In a two-stage wheel gearbox, this shaft takes torque from a pressed-on, keyed gear and passes it to the output gear. From the shaft's inner end, 608 bearings (8 mm bore) sit at 0 to 7 mm and 40 to 47 mm. The driven gear has an 11 mm bore, a 12 mm long hub from 9.5 to 21.5 mm, and a 4 x 4 x 10 mm key. The output gear has 81 teeth of module 1.25 with a profile shift of -0.4, is 14 mm wide from 23.5 to 37.5 mm, and runs 57.5 mm away. The torque is 12.5 Nm at peak and reverses; speed is about 400 rpm, in grease. Make 400 a year.

The centre distance fixes the pinion: 2 x 57.5 / 1.25 - 81 = 11 teeth. So few teeth would be undercut, and a shift of +0.4 prevents that and balances the wheel's -0.4. The root diameter is only 11.6 mm, so a separate pinion on an 11 mm seat would have no wall left. It is cut on the shaft.

The pinion is 17 mm wide, to cover the 14 mm gear with some end play. Its inner face is also the stop for the driven gear, whose seat is 11.03 mm for a press fit. Twisting stress in an 11 mm section is 16 x 12,500 / (π x 11³) = 48 MPa before the keyway's notch. The shaft is turned from 16MnCr5, keyway milled, pinion hobbed, then case hardened for the tooth flanks and ground on the seats.

The model, in FreeCAD:

```python
"""Countershaft. Its inner end lies at z = -4 and z runs toward the outer end, so places counted from the inner end are z + 4."""

import math
import FreeCAD as App
import Part
from FreeCAD import Vector

MODULE_2 = 1.25
PINION_TEETH = 11
SHIFT, BACKLASH, PRESSURE_ANGLE = 0.4, 0.08, 20  # the backlash is taken off the thickness of each tooth
BEARINGS = {"6204": (20, 47, 14), "6001": (12, 28, 8), "608": (8, 22, 7)}
INNER_608_Z = -4
OUTER_608_Z = 36
FIRST_BORE = 11
PINION_Z, PINION_TOP = 17.5, 34.5
PRESS = 0.03
JOURNALS = {name: bore + (0.01 if bore > 10 else 0.005) for name, (bore, _, _) in BEARINGS.items()}  # k5
LEAD_IN = 0.5
FIRST_KEY = (4, 10, 2.5, 1.8, 11.5)


def polar(r, angle):
    return Vector(r * math.cos(math.radians(angle)), r * math.sin(math.radians(angle)), 0)


def tip_radius(module, teeth, shift):
    return module * (teeth / 2 + 1 + shift)


def tooth_gaps(module, teeth, shift, backlash=BACKLASH):
    """The gaps of an involute gear that has a tooth on +x."""
    alpha = math.radians(PRESSURE_ANGLE)
    pitch_r = module * teeth / 2
    base_r, root_r, tip_r = pitch_r * math.cos(alpha), pitch_r - module * (1.25 - shift), tip_radius(module, teeth, shift)
    thickness = module * (math.pi / 2 + 2 * shift * math.tan(alpha)) - backlash

    def flank(r, side):
        roll = math.acos(min(base_r / r, 1))
        half_tooth = thickness / (2 * pitch_r) + math.tan(alpha) - alpha - math.tan(roll) + roll
        return polar(r, side * (180 / teeth - math.degrees(half_tooth)))

    low, high = root_r + 0.25 * module, tip_r + 0.1 * module
    left, right = ([flank(low + (high - low) * k / 6, side) for k in range(7)] for side in (1, -1))
    left_curve, right_curve = Part.BSplineCurve(), Part.BSplineCurve()
    left_curve.interpolate(left)
    right_curve.interpolate(right)
    gap = Part.Face(Part.Wire([
        left_curve.toShape(),
        Part.Arc(left[-1], Vector(high, 0, 0), right[-1]).toShape(),
        right_curve.toShape(),
        Part.Arc(right[0], Vector(root_r, 0, 0), left[0]).toShape(),
    ]))
    return [gap.rotated(Vector(0, 0, 0), Vector(0, 0, 1), (180 + 360 * k) / teeth) for k in range(teeth)]


def revolved(profile):
    """A solid of revolution about z from its half section (radius, z)."""
    # drawn on -x, so that the seam falls in a tooth gap
    points = [Vector(-r, 0, z) for r, z in profile]
    face = Part.Face(Part.makePolygon(points + points[:1]))
    return face.revolve(Vector(0, 0, 0), Vector(0, 0, 1), 360)


def shaft_keyway(key, seat_d):
    """Closed keyway on +x."""
    width, length, depth, _, middle = key
    x, r = seat_d / 2 - depth, width / 2
    low, high = middle - length / 2, middle + length / 2
    a, b = Vector(x, -r, low + r), Vector(x, r, low + r)
    c, d = Vector(x, r, high - r), Vector(x, -r, high - r)
    slot = Part.Wire([
        Part.Arc(a, Vector(x, 0, low), b).toShape(),
        Part.LineSegment(b, c).toShape(),
        Part.Arc(c, Vector(x, 0, high), d).toShape(),
        Part.LineSegment(d, a).toShape(),
    ])
    return Part.Face(slot).extrude(Vector(depth + 1, 0, 0))


def land(d, low, high, lead_low=0.0, lead_high=0.0):
    """One diameter of a turned piece, from the bottom up, with its chamfers."""
    start = [(d / 2 - lead_low, low), (d / 2, low + lead_low)] if lead_low else [(d / 2, low)]
    return start + ([(d / 2, high - lead_high), (d / 2 - lead_high, high)] if lead_high else [(d / 2, high)])


COUNTER_JOURNAL = JOURNALS["608"]
COUNTER_SHOULDER = INNER_608_Z + BEARINGS["608"][2]
COUNTER_END = OUTER_608_Z + BEARINGS["608"][2]
COUNTERSHAFT_LINE = [*land(COUNTER_JOURNAL, INNER_608_Z, COUNTER_SHOULDER, lead_low=LEAD_IN),
                     *land(FIRST_BORE + PRESS, COUNTER_SHOULDER, PINION_Z, lead_low=LEAD_IN),
                     *land(2 * tip_radius(MODULE_2, PINION_TEETH, SHIFT), PINION_Z, PINION_TOP, LEAD_IN, LEAD_IN),
                     *land(FIRST_BORE, PINION_TOP, OUTER_608_Z),
                     *land(COUNTER_JOURNAL, OUTER_608_Z, COUNTER_END, lead_high=LEAD_IN)]

shaft = revolved([(0, INNER_608_Z), *COUNTERSHAFT_LINE, (0, COUNTER_END)])
for gap in tooth_gaps(MODULE_2, PINION_TEETH, SHIFT):
    gap.translate(Vector(0, 0, PINION_Z))
    shaft = shaft.cut(gap.extrude(Vector(0, 0, PINION_TOP - PINION_Z)))
shaft = shaft.cut(shaft_keyway(FIRST_KEY, FIRST_BORE))

result = shaft
Part.show(result)
```
